Each side window of a claw crane is a 5 mm glass pane, 586 mm long, 980 mm high and 7.2 kg, between a deck and a ceiling 990 mm apart. This piece holds a pane's horizontal edge; the same piece is used upside down at the top. From the cabinet's side face, the glass lies between 2.5 and 7.5 mm in, and the screws for deck or ceiling (4.2 mm) are 21.5 mm in, at the middle and 240 mm to each side. Lengthwise there is 591 mm between the front corner cover and the rear upright. Glass must not touch metal below: it stands on 3 mm rubber blocks. A person pushing on the pane loads one edge with up to 100 N inward. We need 800 a year, for indoor use.

With one constant section and 800 pieces a year, an extrusion fits: the section is drawn once, then sawn to 588 mm and drilled in a jig. The alloy is 6063-T6, powder coated.

The groove is 6 mm wide, which leaves 1 mm beside the glass for silicone. Its outer lip is only 14 mm high, yet it covers 9 mm of glass above the rubber blocks. The inner wall takes the push from outside. It rises to 55 mm, as high as the front corner cover, and so hides 55 mm of the window at the bottom and as much at the top; for the push alone, a lower wall would do. With 100 N at its very top, the 2 mm wall sees 100 x 53 / (588 x 2² / 6) = 14 MPa.

A flat foot, 30 mm wide and 2 mm thick, carries three 4.5 mm holes. They lie inside the showcase, so the screws can't be reached from outside.

The model, in build123d:

```python
"""Side sill."""

from build123d import *

SHEET = 1.5
CLEAR = {2: 2.4, 3: 3.4, 4: 4.5, 5: 5.5, 6: 6.6, 8: 9}  # clearance holes
HALF = 400
INSIDE = HALF - SHEET
TUBE_W = 40
TUBE_X = INSIDE - TUBE_W / 2
SILL_H, SILL_FOOT, SILL_T, SILL_LIP, SILL_GROOVE = 55, 30, 2, (1.5, 14), 6
PANE_IN = SILL_LIP[0] + SILL_GROOVE  # from the cabinet's face to the pane's inner face
SILL_SCREW_IN, SILL_PITCH = HALF - TUBE_X, 240
SIDE_Y = (61, 649)
CUT = Mode.SUBTRACT


def X(x):
    """Sketch plane (y, z) that extrudes toward +x."""
    return Plane.YZ.offset(x)


def outline(points):
    """A face through corners (u, v) or (u, v, radius)."""
    if sum(a[0] * b[1] - a[1] * b[0] for a, b in zip(points, points[1:] + points[:1])) < 0:
        points = points[::-1]
    with BuildSketch(mode=Mode.PRIVATE) as sketch:
        Polygon(*[p[:2] for p in points], align=None)
        for u, v, *radius in points:
            if radius and radius[0]:
                fillet(sketch.vertices().sort_by_distance((u, v, 0))[0], radius[0])
    return sketch.sketch


def rounds(diameter, points=((0, 0),), bore=0):
    with BuildSketch(mode=Mode.PRIVATE) as sketch, Locations(*points):
        Circle(diameter / 2)
        if bore:
            Circle(bore / 2, mode=CUT)
    return sketch.sketch


SILL_SCREWS = (-SILL_PITCH, 0, SILL_PITCH)
SILL_SECTION = [(0, 0), (SILL_FOOT, 0), (SILL_FOOT, SILL_T), (PANE_IN + SILL_T, SILL_T), (PANE_IN + SILL_T, SILL_H), (PANE_IN, SILL_H),
                (PANE_IN, SILL_T), (SILL_LIP[0], SILL_T), (SILL_LIP[0], SILL_LIP[1] - 1.5), (SILL_LIP[0] - 0.5, SILL_LIP[1]), (0, SILL_LIP[1])]
length = SIDE_Y[1] - SIDE_Y[0]

with BuildPart() as sill:
    extrude(X(-length / 2) * outline(SILL_SECTION), length)
    extrude(rounds(CLEAR[4], [(x, SILL_SCREW_IN) for x in SILL_SCREWS]), SILL_T, mode=CUT)

result = sill.part
```
